- A thin vent tube, 6 mm outside with a 1 mm wall, passes through a hull's outer skin of 2 mm stainless sheet. This piece holds it there.
- The skin's hole is 6.1 mm. Behind the skin the tube runs free through 41.5 mm of lagging and inner wall, and carries a hose on its inner end.
- The tube ends 6.5 mm outside the skin.
- Load: a tug at the hose during service; heat makes skin and inner wall shift against each other.
- It must be watertight, with fire on the outside.
- Room: 60 mm across round the tube.
- 120 a year.

Since the skin alone holds the tube, a tug at the hose bends the joint with a long lever. The 2 mm sheet gives it little length to sit in.

A flat ring on the outside doubles that length to 4 mm. At 26 mm across it also spreads the bending over a wider patch of skin and moves the weld to the skin away from the thin tube.

I make it of 2 mm stainless 304, the same metal and thickness as the skin, so both sides of the weld heat alike. The bore is 6.1 mm, which guides the tube and leaves a narrow gap to close.

The laser cuts it in one pass. About 4.5 mm of tube still stand out beyond the ring, enough to weld round.

The part in build123d (millimetres):

```python
"""Vent collar."""

from build123d import *

SLIP = 0.2  # play of a spigot that is welded into its hole
VENT_TUBE = (6, 1, 60)
VENT_ROOM = 6
VENT_COLLAR = (26, 2)  # carries the thin tube on the outer skin


def round_tube(d, wall, length):
    with BuildPart() as tube:
        with BuildSketch():
            Circle(d / 2)
            Circle(d / 2 - wall, mode=Mode.SUBTRACT)
        extrude(amount=length)
    return tube.part


def vent_hole(depth):
    """A vent tube hangs on the outer skin alone, by its collar."""
    return VENT_TUBE[0] + (2 * VENT_ROOM if depth else SLIP / 2)


def make_ring(bore, outside, high):
    return round_tube(outside, (outside - bore) / 2, high)


result = make_ring(vent_hole(0), *VENT_COLLAR)
```
